- Fixes the top of a drone's landing leg to the body frame. Four per aircraft, 160,000 a year.
- Datum: the leg's axis, with zero at the tube's top end.
- Leg: one end of a bent aluminium skid tube, 26 mm outside, cross-drilled for an M5 bolt 22 mm below its top, square to the line of the frame's screws. The skid's other end sits in a like bracket, at 30° to this one.
- Frame: a flat seat square to the leg, 5 mm above the tube's end, with two M6 threads on one side of the axis, 28 and 47 mm out. Along the screws' line the seat reaches 1 mm past the axis on the front legs, and stops 6 mm before it on the rear ones.
- Hard landing: 680 N up the leg together with 70 N m of bending.
- The leg must come off for replacement.
- Outdoors, with fertiliser and daily washing.

The bending matters more than the push, so the tube is held in a socket 48 mm deep. Near the top its wall is about 4.3 mm, and 70 N m over a section modulus of roughly 2,770 mm³ gives 25 MPa there, low for A380. The flange, held by a single line of screws, is the part to test.

Both screws lie on one side, so a 5 mm flange reaches out to them, and two 4 mm gussets run from it down the socket to keep it from bending at the root. The flange also closes the socket, so the tube's end pushes on it. The frame's seat backs only half of that end on the front legs and less on the rear ones, where it stops 6 mm from the axis. There the flange and gussets carry 680 N × 6 mm = 4 N m more, little beside the 70 N m.

At 160,000 a year this is a die casting. The outside tapers 1.5° toward the mouth, where the wall is still 3 mm. The screw holes are cast with taper. The bore is cast undersize and milled to 26.2 mm, since a tapered socket would let the leg rock. One drilled 5.5 mm cross hole takes the bolt that keeps the leg in its socket. The skid's two ends stand 30° apart, so they can't slide out of fixed sockets: to replace a leg, take off the clamps that tie the skid to the two crossbars, undo the M6 screws of both brackets, lower the skid, then take out the bolts and draw the brackets off.

CAD program (build123d, mm):

```python
"""Leg bracket."""

from collections import namedtuple
from build123d import *

SIDES = (1, -1)
SKID_D = 26
LEG_SCREWS, LEG_FLANGE, LEG_DEPTH, LEG_BOLT = (28, 47), 5, 48, 22


def facing(point, normal, x_dir=None):
    """A place at point whose z is normal, and whose x lies nearest to x_dir."""
    z = Vector(normal).normalized()
    return Plane(origin=point, x_dir=None if x_dir is None else Vector(x_dir) - z * Vector(x_dir).dot(z), z_dir=z).location


CUT = Mode.SUBTRACT
ACROSS = Plane.XZ  # sketch x and z; levels run toward -y


def outline(points, radius=0):
    """A polygon with rounded corners; a point's third number is its own radius."""
    if sum(a[0] * b[1] - a[1] * b[0] for a, b in zip(points, [*points[1:], points[0]])) < 0:
        points = points[::-1]
    with BuildSketch() as sketch:
        Polygon(*[p[:2] for p in points], align=None)
        for x, y, r in ((*p, radius)[:3] for p in points):
            if r:
                fillet(sketch.vertices().sort_by_distance((x, y, 0))[0], r)
    return sketch.sketch


def both_sides(points):
    """The points and their mirror images in the sketch's x axis."""
    return [*points, *((p[0], -p[1], *p[2:]) for p in reversed(points) if p[1])]


def panel(length, width, radius=0, spots=((0, 0),)):
    with BuildSketch() as sketch:
        with Locations(*spots):
            if 2 * radius >= min(length, width):
                SlotOverall(max(length, width), min(length, width), rotation=90 * (width > length))
            elif radius:
                RectangleRounded(length, width, radius)
            else:
                Rectangle(length, width)
    return sketch.sketch


def discs(d, *spots):
    with BuildSketch() as sketch:
        with Locations(*(spots or [(0, 0)])):
            Circle(d / 2)
    return sketch.sketch


def prism(sketch, start, end, draft=0, on=Plane.XY):
    """The sketch extruded from level start to level end of a plane, narrowing by the draft."""
    with BuildPart() as feature:
        extrude(sketch, abs(end - start), taper=draft)
        if end < start:
            mirror(about=Plane.XY, mode=Mode.REPLACE)
    return feature.part.moved(Location(on) * Pos(0, 0, start))


def pad(sketch, start, end, draft=0, on=Plane.XY, mode=Mode.ADD):
    add(prism(sketch, start, end, draft, on), mode=mode)


def pocket(sketch, start, end, draft=0, on=Plane.XY):
    pad(sketch, start, end, draft, on, CUT)


def spun(profile, on=Plane.XY):
    """A profile of (radius, level) revolved about a plane's normal."""
    with BuildPart() as feature:
        revolve(Plane.XZ * outline(profile), Axis.Z)
    return feature.part.moved(Location(on))


Bore = namedtuple("Bore", "place d depth tap tap_depth ream sink", defaults=(0, 0, False, 0))


def drill(bores):
    """Each hole starts at its place and runs down that place's z to the drill's tip."""
    tools = []
    for b in bores:
        thread = [(b.tap / 2, 0.5), (b.tap / 2, -b.tap_depth), (b.d / 2, -b.tap_depth)] if b.tap else [(b.d / 2, 0.5)]
        mouth = [(b.sink / 2 + 0.5, 0.5), (b.d / 2, (b.d - b.sink) / 2)] if b.sink else thread
        tools.append(spun([(0, 0.5), *mouth, (b.d / 2, (0 if b.ream else 0.3 * b.d) - b.depth), (0, -b.depth)], b.place))
    add(tools, mode=CUT)


LEG_BRACKET_HOLES = [Bore(facing((0, 18, -LEG_BOLT), (0, 1, 0)), 5.5, 40)]


def leg_bracket_casting():
    with BuildPart() as bracket:
        pad(discs(35), LEG_FLANGE, -LEG_DEPTH, 1.5)
        pad(outline(both_sides([(0, 15), (LEG_SCREWS[1] + 10, 13, 6)])), LEG_FLANGE, 0, 2)
        gussets = prism(panel(48, 4, 0, [(30, s * 9.5) for s in SIDES]), 0, -40, 1.5)
        add(gussets & prism(outline([(0, 1), (54, 1), (54, -2), (14, -39), (0, -39)]), -20, 20, on=ACROSS))
        pocket(discs(SKID_D - 0.4), -LEG_DEPTH, 0, 1.3)
        pocket(discs(7, *((x, 0) for x in LEG_SCREWS)), 0, LEG_FLANGE, 3)
    return bracket.part


with BuildPart() as bracket:
    add(leg_bracket_casting())
    pocket(discs(SKID_D + 0.2), -LEG_DEPTH, 0)
    drill(LEG_BRACKET_HOLES)

result = bracket.part
```
